Two of these hold a 200 g loudspeaker and light unit on a drone's back, so we need 8,000 a year. The customer takes the unit off by hand, outdoors, many times.

Measure from the top of the unit's 1.5 mm deck, along the screw. The deck has a 3.4 mm clearance hole. Directly beneath it is an M3 brass insert, 4 mm long, in the plastic hull; the hull's hole goes on 2 mm below the insert, which leaves room for the screw's tip. A wall rises 21.5 mm above the deck, 6 mm from the screw's axis; the other side is open to the fingers.

A 5 g landing, with some prying, pulls each screw with about 10 N. Propeller vibration must not loosen it, so it should take a firm finger-tightening of around 0.15 N m. It stands in the rain.

Stainless 303 resists the rain and turns easily, and the whole screw comes off one bar.

The M3 thread starts 1.5 mm below the shoulder, just where the insert begins, and fills its 4 mm. Between them a 2.2 mm neck passes through the deck, so the shoulder always seats before the thread runs out.

That neck is the weakest section. 0.15 N m gives about 0.15 / (0.2 × 0.003) = 250 N of clamping, far above the 10 N pull. The neck then sees 66 MPa in tension and 72 in shear, about 140 combined, which 303 stands.

The shoulder is 6 mm across. The head is 7.6 mm, which leaves 2.2 mm to the wall, so it is made long instead of wide: 16 mm in all, knurled over the upper 10, where fingers reach it beside the wall. The head's end is recessed. The screw is blackened.

The model, in CadQuery:

```python
"""Thumb screw. Along z from its shoulder; the head is knurled."""

import cadquery as cq

# (radius, height)
thumb_profile = [
    (0, -6), (1.1, -6), (1.5, -5.6), (1.5, -1.5), (1.1, -1.5), (1.1, 0), (3, 0),
    (3, 5), (3.8, 5.8), (3.8, 15.6), (3.4, 16), (2.25, 16), (2.25, 14), (0, 14),
]

result = (
    cq.Workplane("XZ")
    .polyline(thumb_profile)
    .close()
    .revolve(360, (0, 0), (0, 1))
)
```
